This pin joins the two cheeks of a cast aluminium hand lever and is the axle for what turns between them. Each tool has two: one runs in a fixed hub, 8.6 mm wide with a 6 mm bore, the other in a roller, 9.3 mm long with a 6.1 mm bore.

The cheeks measure 17 mm over their outsides and 9.7 mm between their insides. The near hole is 6 mm with a 0.5 mm chamfer outside, the far one 4.5 mm. The worst load is 2.0 kN across the middle. The cheeks must not be drawn together when the pin is fixed, or the lever binds. Fixing is done at a bench with a small press, and it stays for life in damp and salt. We need 40,000 a year.

The danger is in the fixing: a plain rivet would pull the cheeks onto the hub. So the 5.94 mm shank ends in a shoulder 13.35 mm under the head, level with the far cheek's inner face. From there a 4.44 mm stem goes through. Only the far cheek is clamped, between the shoulder and the rolled tail, and the gap stays as cast.

Cold heading in C10C suits 40,000 a year and leaves the steel soft enough to roll. The tail starts hollow, so a small press can turn it out to 6.5 mm. The domed head is 10 mm across, with a 0.5 mm radius under it that lies in the hole's chamfer.

At 2.0 kN on the 8.6 mm hub, each cheek takes 1.0 kN and the shank bends with 4.5 Nm, about 220 MPa. Headed C10C bears that unhardened. Nickel plating keeps rust off.

CAD program (OpenSCAD, mm):

```openscad
// Rivet. As set: the head lies on z = 0, and the far cheek is clamped between the shoulder and the rolled tail.

$fn = 96;

HUB_T = 8.6;
RIVET_D = 5.94;
NECK_R = 0.5;
STEM_D = 4.44;
HEAD_D = 10;
HEAD_H = 2.5;
HEAD_LAND = 0.3;
// rolled tail
TAIL_D = 6.5;
TAIL_H = 1;
TAIL_R = 0.7;
HOLLOW_D = 2.8;
HOLLOW_DEPTH = 0.8;
TRIGGER_W = 17;
SIDE_PLAY = 1.1; // of the cheeks on the hub, bare: the seats' draft takes 0.1, four coats 0.28 and the castings' scatter up to 0.65
CHEEK_GAP = HUB_T + SIDE_PLAY;
SHOULDER = (TRIGGER_W + CHEEK_GAP) / 2; // of a rivet, under its head

end = -TRIGGER_W - TAIL_H;
floor = HOLLOW_DEPTH - TRIGGER_W;
dome_h = HEAD_H - HEAD_LAND;
dome_r = (pow(HEAD_D / 2, 2) + pow(dome_h, 2)) / (2 * dome_h);

// points of an arc about c, from angle a to angle b
function arc(c, r, a, b) =
    let (n = ceil($fn * abs(b - a) / 360))
    [for (i = [0:n]) let (t = a + (b - a) * i / n) c + r * [cos(t), sin(t)]];

module profile() {
    polygon(concat(
        arc([0, HEAD_H - dome_r], dome_r, 90, atan2(dome_r - dome_h, HEAD_D / 2)),
        [[HEAD_D / 2, 0]],
        arc([RIVET_D / 2 + NECK_R, -NECK_R], NECK_R, 90, 180),
        [
            [RIVET_D / 2, -SHOULDER],
            [STEM_D / 2, -SHOULDER],
            [STEM_D / 2, -TRIGGER_W],
            [TAIL_D / 2, -TRIGGER_W]
        ],
        arc([TAIL_D / 2 - TAIL_R, end + TAIL_R], TAIL_R, 0, -90),
        arc([HOLLOW_D / 2 + TAIL_R, end + TAIL_R], TAIL_R, -90, -180),
        arc([HOLLOW_D / 2 - NECK_R, floor - NECK_R], NECK_R, 0, 90),
        [[0, floor]]
    ));
}

rotate_extrude() profile();
```
